- Function: join one end of all twelve coils of a servo motor into the common star point.
- Seat: an open groove in a plastic holder, radius 69.85 to 74.15 from the shaft axis and 2.8 deep, later filled with epoxy.
- Coil leads: 1.32 mm copper wire, rising through the groove's floor at radius 72, every 30°. They are laser-welded from above.
- Current per coil: 7.5 A continuous, 21 A at peak. Neighbouring coils belong to different phases.
- Surroundings: beside hot coil heads, in varnish and epoxy.
- Yearly need: 6,000.

Neighbouring coils belong to different phases, so their currents largely cancel along the ring, and no stretch carries more than one coil's current. A flat copper ring 4 mm wide and 1.2 thick is ample. At a lead hole, (4 - 1.5) x 1.2 = 3 mm² remains, which means 2.5 A/mm² continuously and 7 at peak.

It is one closed ring, 140 mm inside and 148 outside, so all twelve leads meet in a single piece with no joints between segments. Each lead passes a 1.5 mm hole, close round the 1.32 mm wire, and is welded on the upper face.

A progressive die pierces and blanks it from strip, and tin protects the copper. The ring has 0.15 mm of play on each side of the groove and lies 1.6 mm below its rim, so the epoxy covers it.

CAD program (build123d, mm):

```python
"""Star ring."""

from math import cos, radians, sin, sqrt
from build123d import *

TEETH = 12
BUS_T = 1.2
BUS_W = 4
BUS_PITCH = 5.8
STAR_R = 72
BUS_R = [STAR_R - k * BUS_PITCH for k in (1, 2, 3, 0)]
JOINT_HOLE = 1.5
TERMINAL_Y = 42
TERMINAL_PITCH = 12
TERMINAL_D = 9
TERMINAL_HOLE = 4.3


def polar(radius, angle):
    return radius * cos(radians(angle)), radius * sin(radians(angle))


def circle_of(radius, count, start=0):
    return [polar(radius, start + k * 360 / count) for k in range(count)]


TERMINALS = [(k * TERMINAL_PITCH, TERMINAL_Y) for k in (1, 0, -1)]  # of the phase rings U, V, W; the star ring has none
JOINTS = [circle_of(r, TEETH // 3, k * 360 / TEETH) for k, r in enumerate(BUS_R[:3])] + [circle_of(STAR_R, TEETH)]  # where the coils' leads meet each ring


def tail_end(phase):
    """The height at which a phase ring's tail leaves it."""
    return sqrt(BUS_R[phase] ** 2 - TERMINALS[phase][0] ** 2)


phase = 3
gap = ()

r = BUS_R[phase]
with BuildPart() as ring:
    with BuildSketch() as outline:
        Circle(r + BUS_W / 2)
        Circle(r - BUS_W / 2, mode=Mode.SUBTRACT)
        if gap:
            Polygon((0, 0), *(polar(2 * r, angle) for angle in gap), align=None, mode=Mode.SUBTRACT)
        if phase < len(TERMINALS):
            x, y = TERMINALS[phase]
            with Locations((x, (y + tail_end(phase)) / 2)):
                SlotCenterToCenter(tail_end(phase) - y, BUS_W - 0.2, rotation=90)
            with Locations((x, y)):
                Circle(TERMINAL_D / 2)
                Circle(TERMINAL_HOLE / 2, mode=Mode.SUBTRACT)
        with Locations(JOINTS[phase]):
            Circle(JOINT_HOLE / 2, mode=Mode.SUBTRACT)
    extrude(amount=BUS_T)

result = ring.part
```
